The upper half of a monitor arm turns on the lower half about one upright pin, which hangs from the upper half's casting. Please design the pin.

Datum is the casting's flat lower face. Above it, the casting offers a bored hole 25 mm across and 24 mm deep. Below it, a plastic bush in the lower arm takes the pin from 0 to 38.5 mm. The bore is 22 mm at the top and narrows by 0.6° a side; it needs 0.2 mm of play. Past the bush, the arm's hole stays open to 42 mm down. A drag screw presses on the pin through the bush 18 mm down. A locking M5 set screw, 28 mm down, has to keep the halves together while they turn freely. Its tip stands 9.1 mm from the axis.

Load: 35 N m of bending and about 100 N downward. Quantity: 50,000 a year, for offices.

With 35 N m on it and a bush round it, the pin wants a smooth steel journal and a firm root. I turn it from free-cutting steel 11SMnPb30, knurl it in the same chucking and plate it with zinc.

The knurled head fills the 24 mm deep hole at 25.05 mm across. The journal is 21.8 mm at the face and tapers by 0.6° with the bush. It is 40 mm long, so the bush is supported to its end.

A groove 6 mm wide, centred 28 mm down, takes the locking screw. Its floor is 17 mm across, which leaves 0.6 mm to the screw's tip: the pin turns freely but can't be pulled out. Even if the groove saw the full moment, the stress there would be 35,000 / 482 = 73 MPa, so the pin stays solid and simple. Both end rims have 1 mm chamfers as lead-ins.

CAD program (FreeCAD, mm):

```python
"""Elbow pin, drawn upside down: z = 0 is the casting's lower face, and the journal points up."""

from math import radians, tan
import FreeCAD as App
import Part
from FreeCAD import Vector

SEAT_D = 25
PIN_SEAT = 24
JOURNAL_D = 22
GROOVE_D = 17
GROOVE_W = 6
JOURNAL_TAPER = tan(radians(0.6))  # journals follow the draft in the swivel bush's bore
TIGHT = 0.05
BUSH_PLAY = 0.2
PIN_L = 40
PIN_GROOVE = 28


def ring(bore, outside, height):
    return Part.makeCylinder(outside / 2, height).cut(Part.makeCylinder(bore / 2, height))


seat = PIN_SEAT
length = PIN_L
groove = PIN_GROOVE

r = (JOURNAL_D - BUSH_PLAY) / 2
seat_r = (SEAT_D + TIGHT) / 2
pin = Part.makeCylinder(seat_r, seat, Vector(0, 0, -seat))  # the knurl is drawn plain
pin = pin.fuse(Part.makeCone(r, r - length * JOURNAL_TAPER, length))
ends = [
    e
    for e in pin.Edges
    if abs(e.CenterOfMass.z + seat) < 0.001 or abs(e.CenterOfMass.z - length) < 0.001
]
pin = pin.makeChamfer(1, ends)
pin = pin.cut(ring(GROOVE_D, SEAT_D, GROOVE_W).translated(Vector(0, 0, groove - GROOVE_W / 2)))

result = pin
Part.show(result)
```
